Under a drone, a horizontal boom runs back from the pan motor, and a vertical post hangs from its end to carry the camera frame. Join the two at a right angle, for good.

Both are tubes of 25 mm outside and 23 mm inside. Take the crossing of their axes as datum: the boom ends 30 mm in front of it and the post starts 17 mm below it. The clamp that holds the boom to the pan motor begins 57 mm in front of it. Either tube may be drilled. Six leads, a bundle about 6 mm thick, come along inside the boom and must get out at the back to run down behind the post.

About 1.4 kg hangs on the joint, with most of its mass some 85 to 90 mm ahead of the post. At 3 g that is 41 N and about 3.3 N m. The joint must not work loose under vibration. One goes on each craft, 100 a year.

A curved hollow joint with a side exit would need cores and slides in a mould. For 100 a year I sinter it from PA12 powder, which forms the inside freely.

Two 30 mm sleeves hold the boom over 25 mm and the post over 28 mm, joined by a smooth bend. The sockets are 25.4 mm, because sintered bores are not reamed; epoxy fills the play. An M3 cross bolt through each tube backs up the bond, with flats 28.8 mm apart for head and nut.

An 18 mm way runs through the bend, narrower than the tubes, so each stops on a ledge. The ledge over the post is kept straight for 2.5 mm. A 10 mm port at the back lets the leads out.

At the sleeve, 3,300 N mm on a section modulus of about 1,290 mm³ gives 2.6 MPa.

The part in CadQuery (millimetres):

```python
"""Elbow. Joins boom and post. The origin is on the pan motor's axis, 77 above the boom's; +y is forward, +z up. The tubes' axes cross at y = -82, z = -77."""

import cadquery as cq

M3_CLEAR = 3.3
EDGE = 0.4  # half the lead-in of a socket's mouth
TUBE_D = 25
PLATE_T = 2
SLEEVE_D = 30
PRINT_PLAY = 0.4
PRINT_BORE = TUBE_D + PRINT_PLAY
BOSS_D = 9
HANG_Z = -44.5  # upper face of the plate that carries the pan motor
DRIVE_H = 16
CAGE = (50, 42, 29)
PAN_Z = HANG_Z - PLATE_T
BOOM_Z = PAN_Z - DRIVE_H - CAGE[2] / 2
BOOM_Y, POST_Y, POST_Z = (-52, 107), -82, (-146, -94)
ELBOW_FRONT_Y, ELBOW_BOLT_Y, ELBOW_FOOT_Z, ELBOW_BOLT_Z, ELBOW_WAY = -27, -39, -122, -111, 18
BOLT_FLATS = 28.8  # over the seats of a cross bolt's head and nut
WIRE_HOLE, ELBOW_PORT_Z = 10, -86
ELBOW_SEAT_T = 2.5  # the ledge that the post stops on


def span(width, middle=0):
    return middle - width / 2, middle + width / 2


ELBOW_BOLTS = [(ELBOW_BOLT_Y, BOOM_Z), (POST_Y, ELBOW_BOLT_Z)]


def bend(planes, diameter):
    """A round loft through the planes."""
    wires = [cq.Workplane(plane).circle(diameter / 2).val() for plane in planes]
    return cq.Workplane(obj=cq.Solid.makeLoft(wires))


def boom_rod(diameter):
    return (
        cq.Workplane("XZ", origin=(0, ELBOW_FRONT_Y, BOOM_Z))
        .circle(diameter / 2)
        .extrude(ELBOW_FRONT_Y - BOOM_Y[0])
    )


def post_rod(diameter):
    return (
        cq.Workplane("XY", origin=(0, POST_Y, ELBOW_FOOT_Z))
        .circle(diameter / 2)
        .extrude(POST_Z[1] - ELBOW_FOOT_Z)
    )


start, end = cq.Vector(0, BOOM_Y[0], BOOM_Z), cq.Vector(0, POST_Y, POST_Z[1])
middle = (start + end) * 0.5 + cq.Vector(0, -1, 1)
seat = end + cq.Vector(0, 0, ELBOW_SEAT_T)
knee = [
    cq.Plane(start, (1, 0, 0), (0, -1, 0)),
    cq.Plane(middle, (1, 0, 0), (0, -1, -1)),
    cq.Plane(end, (1, 0, 0), (0, 0, -1)),
]
way = [*knee[:-1], cq.Plane(seat, (1, 0, 0), (0, 0, -1))]

elbow = bend(knee, SLEEVE_D).union(boom_rod(SLEEVE_D)).union(post_rod(SLEEVE_D))

ledge_bore = cq.Workplane("XY", origin=end.toTuple()).circle(ELBOW_WAY / 2).extrude(ELBOW_SEAT_T)
wire_port = (
    cq.Workplane("XZ", origin=(0, middle.y, ELBOW_PORT_Z))
    .circle(WIRE_HOLE / 2)
    .extrude(middle.y - (POST_Y - SLEEVE_D))
)
elbow = (
    elbow.cut(bend(way, ELBOW_WAY))
    .cut(ledge_bore)
    .cut(wire_port)
    .cut(boom_rod(PRINT_BORE))
    .cut(post_rod(PRINT_BORE))
)

# The lead-in of the tube sockets
for mouth in (">Y", "<Z"):
    elbow = elbow.faces(mouth).edges(cq.selectors.RadiusNthSelector(0)).chamfer(2 * EDGE)

elbow = elbow.cut(
    cq.Workplane("YZ").pushPoints(ELBOW_BOLTS).circle(M3_CLEAR / 2).extrude(SLEEVE_D, both=True)
)
for x in span(BOLT_FLATS):
    elbow = elbow.cut(
        cq.Workplane("YZ", origin=(x, 0, 0))
        .pushPoints(ELBOW_BOLTS)
        .circle((BOSS_D - 1) / 2)
        .extrude(x)
    )

result = elbow
```
